- Closes the cell bay under a small toy car, and holds the cell still in falls. 200,000 a year.
- Datum: body centre; y runs to the tail, depth is measured down.
- Bay opening: x ±14.2, y 2.8 to 24.9. The belly round it is curved, 13.7 deep at most, with a 1.2 mm wall.
- Front edge: a slot in the belly, 10.4 wide, y -5.35 to -1.4.
- Rear: an M2 insert at x 0, y 23.2, its face 12 deep. M2 x 5 screw, head 4 mm; a 4 x 0.5 mm washer keeps the screw on the door.
- Cell underside 9.3 deep, with a 20 x 14 x 2 mm foam pad centred at y 11.5, to be squeezed to 1.4 mm.
- Below the pad lie mated plugs, 16 (x) x 7.4 x 5.2 mm, centred at y 12.5.
- Nothing deeper than 20; the tail ends at y 29.
- Opens only with a tool. Scrapes on floors.

The plugs set the depth. Under the squeezed pad they reach 10.7 + 5.2 = 15.9 mm, so the door bulges to 18.1 mm with a 1.2 mm wall. That stays inside the 20.

It is moulded in ABS, which takes knocks and scrapes. Its rim follows the belly with a 0.08 mm gap.

One screw is enough because the front edge hooks in. A tongue 10 mm wide goes through the slot and reaches to y -7.1, which is 1.75 mm behind the belly's wall. The door tilts in, then swings shut.

At the rear the screw's head sits in a 4.5 mm well, on a 1.4 mm floor. The washer lies above that floor, in the 0.5 mm left below the insert, so the screw stays with the door.

Two ribs at y 5.4 and 17 end 10.7 mm deep and squeeze the pad to 1.4 mm. The plugs lie between them.

The part in build123d (millimetres):

```python
"""Battery door."""

import math
from bisect import bisect
from functools import cache
from itertools import accumulate
from build123d import *

WALL = 1.2
RIB = 1.1
DRAFT = 0.6
EGG = [(-31.8, 9, 7, 2.3), (-30, 14, 9.2, 2.5), (-27, 19.2, 10.8, 2.7), (-22, 24.6, 12, 2.8), (-15, 28.3, 12.7, 2.8), (-3, 30.4, 13, 2.7), (8, 30, 13, 2.7), (18, 27, 12.6, 2.6), (25, 21.5, 11.8, 2.5), (29.6, 15.5, 10.8, 2.4)]
BELLY = [(y, w, h + 0.7, n - 0.1) for y, w, h, n in EGG]
DOOR = [(-7, 19.5, 15.4, 2.6), (0, 21, 17.4, 2.5), (10, 21, 18.1, 2.4), (21, 19.5, 17.2, 2.4), (26, 18, 16.2, 2.3), (29.6, 16.5, 14.8, 2.2)]
DOOR_OUTLINE = [(-16.8, -5.3), (16.8, -5.3), (16.8, 18.5), (10.5, 38), (-10.5, 38), (-16.8, 18.5)]
CANOPY_BASE, TAIL = 5, 29
CELL = (27, 17, 6.5)
BAY_TOP = -2.8
FOAM_SQUEEZED = 1.4
CELL_Z = BAY_TOP - CELL[2]
RIB_Z = CELL_Z - FOAM_SQUEEZED
DOOR_SCREW, DOOR_SEAT, DOOR_FLOOR = (0, 23.2), 12, 1.4  # its place; the insert's face below the parting; the door under its head
DOOR_SCREW_D = 2
KEEPER_T = 0.5
TONGUE, TONGUE_W = [(-5.1, 14.6), (-5.1, 12.4), (-7.1, 12.3), (-7.1, 11.5), (-6.6, 11.2), (-3.9, 11.2), (-3.85, 14.6)], 10  # the door's hook in y and depth
DOOR_RIBS = [(5.4, 17.3), (17, 17.1)]


def lean(height, draft=DRAFT):
    return abs(height) * math.tan(math.radians(draft))


def peg(at, d, z0, z1, draft=DRAFT):
    """A round boss or core pin, d across at z0, that widens toward z1 by the draft."""
    plane = Plane((*at[:2], z0), x_dir=(1, 0, 0), z_dir=(0, 0, z1 - z0))
    if not draft:
        return Solid.make_cylinder(d / 2, abs(z1 - z0), plane)
    return Solid.make_cone(d / 2, d / 2 + lean(z1 - z0, draft), abs(z1 - z0), plane)


def between(low, high):
    """The solid with flat faces between two polygons."""
    sides = [[a, b, d, c] for a, b, c, d in zip(low, low[1:] + low[:1], high, high[1:] + high[:1])]
    return Solid(Shell([Face(Wire.make_polygon(corners)) for corners in (low, high, *sides)])).fix()


def across(outline, x0, x1):
    """A prism along x with this outline in y, z."""
    return between([(x0, *p) for p in outline], [(x1, *p) for p in outline])


def gusset(outline, x):
    """A rib across x with this outline in y, z, thicker toward its root."""
    low = min(z for _, z in outline)
    return between(*[[(x + way * (RIB / 2 + lean(z - low)), y, z) for y, z in outline] for way in (-1, 1)])


def arch(x, y0, y1, top, n0, n1, base):
    """A half section across x, from y0 to y1; n is 2 for an ellipse and more for a fuller one. It leaves its base with draft."""
    mid, slope, fine = (y0 + y1) / 2, lean(1, 2.5), []
    for k in range(201):
        c, s = math.cos(k * math.pi / 200), math.sin(k * math.pi / 200) if 0 < k < 200 else 0
        power = 2 / (n1 if c > 0 else n0)
        rise = (top - base) * s**power
        fine.append(Vector(x, mid + (y1 - mid - slope * rise) * math.copysign(abs(c) ** power, c), base + rise))
    run = [0, *accumulate((b - a).length for a, b in zip(fine, fine[1:]))]
    spots = [(bisect(run, s := run[-1] * k / 12) - 1, s) for k in range(1, 12)]
    points = [fine[0], *(fine[i] + (fine[i + 1] - fine[i]) * ((s - run[i]) / (run[i + 1] - run[i])) for i, s in spots), fine[-1]]
    ways = [Vector(0, -slope, way).normalized() * (run[-1] / 12) for way in (1, -1)]
    return Wire([Edge.make_spline(points, ways, parameters=list(range(13)), scale=False), Edge.make_line(fine[-1], fine[0])])


def even(rows, count=19):
    """Rows at even steps, on curves that pass through the given ones and never overshoot them."""
    steps = [math.dist(a[:4], b[:4]) for a, b in zip(rows, rows[1:])]
    rates = [[(v - u) / h for u, v in zip(a, b)] for a, b, h in zip(rows, rows[1:], steps)]
    slopes = [rates[0], *([2 * p * q / (p + q) if p * q > 0 else 0 for p, q in zip(a, b)] for a, b in zip(rates, rates[1:])), rates[-1]]
    out = []
    for i in range(count):
        s, k = i * sum(steps) / (count - 1), 0
        while k < len(steps) - 1 and s > steps[k]:
            s, k = s - steps[k], k + 1
        t, h = s / steps[k], steps[k]
        out.append([(1 + 2 * t) * (1 - t) ** 2 * a + t * (1 - t) ** 2 * h * p + t * t * (3 - 2 * t) * b + t * t * (t - 1) * h * q
                    for a, b, p, q in zip(rows[k], rows[k + 1], slopes[k], slopes[k + 1])])
    return out


def hull(rows, grow=0, base=0):
    """A smooth half body along x through the rows, standing on z = base, its skin moved outward by grow."""
    rows = even(rows)
    near = [(rows[max(k - 1, 0)], rows[min(k + 1, len(rows) - 1)]) for k in range(len(rows))]
    grown = [(r[0], *(r[i] + way * grow * min(math.hypot(1, (b[i] - a[i]) / (b[0] - a[0])), 2.4) for i, way in ((1, -1), (2, 1), (3, 1))), *r[4:])
             for r, (a, b) in zip(rows, near)]
    return Solid.make_loft([arch(*r, base) for r in grown])


def hull_y(rows, grow=0, base=0):
    return hull([(y, -w, w, top, n, n) for y, w, top, n in rows], grow, base).rotate(Axis.Z, 90)


@cache
def egg(side, grow=0, base=-0.5):
    """The upper (1) or lower (-1) half of the body, standing upward."""
    return hull_y(EGG if side > 0 else BELLY, grow, base)


def behind(y):
    """All behind the tail's drafted face."""
    return across([(y + lean(5), -5), (y - lean(30), 30), (60, 30), (60, -5)], -50, 50)


@cache
def hump(rows, grow=0):
    return hull_y(rows, grow, CANOPY_BASE - (grow < 0))


def door_dome(inset):
    with BuildPart() as dome:
        with BuildSketch(Plane.XY.offset(CANOPY_BASE + 1)) as plan:
            Polygon(*DOOR_OUTLINE, align=None)
            if inset:
                offset(amount=-inset)
            fillet(plan.vertices().sort_by(Axis.Y)[:4], 7 - inset)
        extrude(amount=14, taper=1.5)
        add(hump(tuple(DOOR), -inset), mode=Mode.INTERSECT)
    return dome.part


@cache
def make_battery_door():
    """Its tongue hooks into the belly, and one captive screw shuts it. Built standing upward and mirrored."""
    foot, well = DOOR_SEAT + KEEPER_T, 2 * DOOR_SCREW_D + 0.5
    ribs = [gusset([(-7, -RIB_Z), (7, -RIB_Z), (7.1, top - 0.5), (0, top), (-7.1, top - 0.5)], y).rotate(Axis.Z, 90) for y, top in DOOR_RIBS]
    with BuildPart() as room:
        add(door_dome(WALL))
        add([behind(TAIL - WALL), peg(DOOR_SCREW, well + 2, 10, 22)], mode=Mode.SUBTRACT)
    with BuildPart() as door:
        add(door_dome(0))
        add([behind(TAIL), egg(-1, 0.08)], mode=Mode.SUBTRACT)
        add(room.part, mode=Mode.SUBTRACT)
        add([peg(DOOR_SCREW, well + 1.9, foot, foot + 2.2, 0), across(TONGUE, -TONGUE_W / 2, TONGUE_W / 2)])
        add(ribs)  # they press the cell's pad, and its mated plugs lie between them
        add([peg(DOOR_SCREW, well, foot + DOOR_FLOOR, 22), peg(DOOR_SCREW, DOOR_SCREW_D + 0.4, 10, 22, 0)], mode=Mode.SUBTRACT)
    return mirror(door.part, Plane.XY)


result = make_battery_door()
```
